- Sits between a basin's deck and the column of a tap, covers the edge of the tap hole and keeps splash water out of it.
- Datum: deck z = 0, centre of the Ø35 hole, spout along +x; mm.
- Above: the column, Ø48, stands at z = 4. Its foot has a Ø43 bore up to z = 8.5, with a 30° lead-in 1.1 high.
- Seals to carry: O-ring 40 × 1.5 against that bore, which also holds the ring on the column until mounting; flat rubber washer Ø51 × Ø45 × 2 against the deck.
- Passing through: M6 studs at (−9.5, ±10.5), two hoses, and a Ø4 rod in the plane y = 0, at x = −12.3 on the deck and leaning back 22°.
- Clamped by 3.3 kN in all.
- Up to 65 across; bright finish that stands cleaners.
- 50,000 a year.

The ring is a plain turned shape, but die-casting it in zinc gives the recess and spigot without machining. It is polished and chromed. Every wall leans slightly and nothing is undercut, so a two-part die releases it.

It is Ø57 and 4 mm thick. The bore is Ø37, not the hole's 35: at the top of the spigot the slanting rod reaches 17.8 mm from the axis, and a Ø35 bore would touch it.

A Ø42.8 lip, 2 mm high, centres the column with 0.155 mm a side, counted where the bore's lead-in ends, 1.1 mm up, and the leaning lip is down to Ø42.69. Above it the spigot steps in to Ø40.6, which leaves the O-ring 1.2 mm of its 1.5 mm, a squeeze of 20%. That grip holds the ring on the column.

Underneath, a recess 1.5 mm deep takes the 2 mm washer and squeezes it by a quarter. The recess's inner wall is Ø45.6, so the washer is stretched over it and stays put during fitting.

The part in CadQuery (millimetres):

```python
"""Base ring."""

import cadquery as cq

RING_D, RING_H = 57, 4
RING_BORE, RING_LIP_D, RING_LIP_H = 37, 42.8, 2  # lip that centres the column and carries an O-ring
BASE_SEAL_BORE = 45
BASE_SEAL_SINK = 1.5
BASE_SEAL_STRETCH = 0.6
FOOT_BORE, FOOT_BORE_H = 43, 4.5
PLAY = 0.25
GLAND_H = 1.2


def profile(*points):
    """A half section through (radius, height) points, to revolve about Z."""
    return cq.Workplane("XZ").polyline(points).close()


r, bore, lip, gland = RING_D / 2, RING_BORE / 2, RING_LIP_D / 2, FOOT_BORE / 2 - GLAND_H
recess_in, recess_out = (BASE_SEAL_BORE + BASE_SEAL_STRETCH) / 2, r - 1.2  # the seal is stretched over the recess's inner wall, and stays there
step, top = RING_H + RING_LIP_H, RING_H + FOOT_BORE_H - PLAY

ring = (
    profile((bore + 0.25, 0), (recess_in - 0.05, 0), (recess_in, BASE_SEAL_SINK), (recess_out - 0.1, BASE_SEAL_SINK), (recess_out, 0), (r, 0), (r - 0.1, RING_H),
            (lip, RING_H), (lip - 0.1, step), (gland + 0.02, step), (gland - 0.02, top), (bore, top))
    .revolve(360, (0, 0), (0, 1))
    .edges("%CIRCLE")
    .edges(cq.selectors.RadiusNthSelector(-2))  # the outer top edge
    .fillet(0.6)
)

result = ring
```
